- One of two posts that carry an exercise cycle's handlebar. Datum: the top of the frame leg into which it slides.
- The leg is a square tube with a 26 mm bore, open at the top and free inside to 200 mm down.
- Two M8 screws come through the leg's front wall, 23 and 168 mm below the datum, and draw the upright against that wall.
- A round 30 mm handlebar tube crosses the top from side to side, its axis 398 mm above the datum; it is welded on.
- A thin sensor lead rises inside the right-hand post and leaves forward just below the handlebar, through a grommet for a 10 mm hole.
- A rider may pull with 250 N, up to 0.7 m above the datum.
- 40,000 a year, left and right together.

A 25.4 mm square tube slides into the 26 mm bore with 0.6 mm to spare. It reaches 198 mm down, past the lower screw.

If one upright took the whole pull, the moment at the leg's top would be 250 x 0.7 = 175 N m. The weakest section is the upper screw hole, 23 mm inside the leg. A pull toward the rider hangs on that screw, since the leg's rear wall stands 0.6 mm clear, so the moment grows to 250 x 0.723 = 181 N m there. That gives about 240 MPa, against a yield of 355 MPa for S355. I therefore use S355 with a 1.6 mm wall.

The screws need threads in a thin wall, so the front face takes two M8 rivet nuts. Countersinks 12.3 mm wide put their 12 mm heads just under the surface; proud heads would jam in the leg.

The top is milled to a hollow of 30 mm diameter, so the handlebar tube sits in it for welding. A 10 mm hole in the front wall, 34 mm below that axis, lets the lead out. One shape serves both sides, and the left hole stays unused.

The model, in OpenSCAD:

```openscad
/* Upright. Z runs up the post from the front foot's axis, 528 mm below the leg's top; X points forward. */

$fn = 96;

RIVET_NUT_D = 11;
UPRIGHT_SINK = 12.3;
INCH_TUBE = [25.4, 1.6];
TUBE_R = 2.5;
LEAD_OUT = 892;
LEAD_HOLE = 10;
UPRIGHT_START = 330;
UPRIGHT_BOLTS = [360, 505];
HEAD_HEIGHT = 926;
HEAD_D = 30;
eps = 0.01;

module square_bar(size, radius, start, end) {
    translate([0, 0, start])
        linear_extrude(end - start)
            offset(r = radius)
                offset(delta = -radius)
                    square(size, center = true);
}

module square_tube(stock, start, end) {
    size = stock[0];
    wall = stock[1];
    difference() {
        square_bar(size, TUBE_R, start, end);
        square_bar(size - 2 * wall, TUBE_R - wall, start - eps, end + eps);
    }
}

module head() {
    translate([0, 0, HEAD_HEIGHT])
        rotate([90, 0, 0])
            cylinder(d = HEAD_D, h = 2 * INCH_TUBE[0], center = true);
}

// Places a tool on the front face at height z, pointing forward.
module side(z) {
    translate([INCH_TUBE[0] / 2, 0, z])
        rotate([0, 90, 0])
            children();
}

module hole(d, depth) {
    translate([0, 0, -depth])
        cylinder(d = d, h = depth + eps);
}

module csk_hole(d, csk_d, depth) {
    hole(d, depth);
    // 90 degree countersink
    translate([0, 0, -csk_d / 2])
        cylinder(r1 = 0, r2 = csk_d / 2 + eps, h = csk_d / 2 + eps);
}

difference() {
    square_tube(INCH_TUBE, UPRIGHT_START, HEAD_HEIGHT);
    head();
    for (z = UPRIGHT_BOLTS)
        side(z) csk_hole(RIVET_NUT_D, UPRIGHT_SINK, depth = 5);
    side(LEAD_OUT) hole(LEAD_HOLE, depth = INCH_TUBE[0] / 2);
}
```
